The rewind spring of a hose reel lives in this case, fixed to the frame round the axle. The spring is a strip 1.25 mm thick, 63.5 mm wide and 30 m long, wound on a 63.5 mm arbor, and must give at least 29 turns. The arbor's 41 mm neck comes through the case's back. Studs 9.5 mm thick stand inside the wall to hook the strip's outer end and carry a cover. Two steel ears, 66 mm wide, reach from 150 to 218 mm from the axle on opposite sides and are welded to the back; washers of the bolts through them begin 202 mm from the axle. The torque is 24 N m. Rain and dust must stay out, and 1,500 are needed a year.

The number of turns sets the diameter. I take 193 mm inside radius, so the strip packs inside the studs at 183.5 mm. There it makes about 29 coils, against 66 when wound tight on the arbor; the difference, about 37 turns, covers the 29 with some in hand. The outside comes to 194.9 mm, clear of the washers at 202 mm.

A round pan at this volume is spun from DC01 sheet, 1.9 mm thick, over one mandrel, and needs no press tool. The inside is 65.1 mm deep, which takes the 63.5 mm strip. The 7 mm corner radius suits spinning and stays outside the packed strip, since the studs hold it 9.5 mm off the wall.

A 45 mm hole in the back passes the arbor's neck with 2 mm all round. Left open, this gap would let in fine dust, and rain that runs down the back, so I close it with a felt ring, 29 mm in the bore, 60 mm outside and 3 mm thick, greased and slid along the axle to the bearing's housing before the arbor's key is laid in. Glued to the case it would be torn, as the case slides on over the key, which stands 1.9 mm proud of the axle. The ring rubs on the 30 mm axle, and the case's back squeezes it to 2.1 mm against the housing. Weldable sheet takes the ears and studs, and powder coat follows.

CAD program (CadQuery, mm):

```python
"""Spring case."""

import cadquery as cq

CASE_R, CASE_T, CASE_CORNER = 193, 1.9, 7
CASE_H = 67
CASE_BORE = 45  # the arbor's neck passes with 2 mm all round; a felt ring on the axle closes the gap


def pan_line(hole, radius, depth, corner):
    """The inside of a spun pan, whose floor lies on z = 0."""
    return (
        cq.Workplane("XZ")
        .moveTo(hole / 2, 0)
        .lineTo(radius - corner, 0)
        .tangentArcPoint((radius, corner), relative=False)
        .lineTo(radius, depth)
    )


CASE_PAN = (CASE_BORE, CASE_R, CASE_H - CASE_T, CASE_CORNER)
face_line = pan_line(*CASE_PAN)

shell = (
    face_line
    .lineTo(CASE_R + CASE_T, CASE_H - CASE_T)
    .lineTo(CASE_R + CASE_T, CASE_CORNER)
    .tangentArcPoint((CASE_R - CASE_CORNER, -CASE_T), relative=False)
    .lineTo(CASE_BORE / 2, -CASE_T)
    .close()
    .revolve(360, (0, 0, 0), (0, 1, 0))
)

result = shell
```
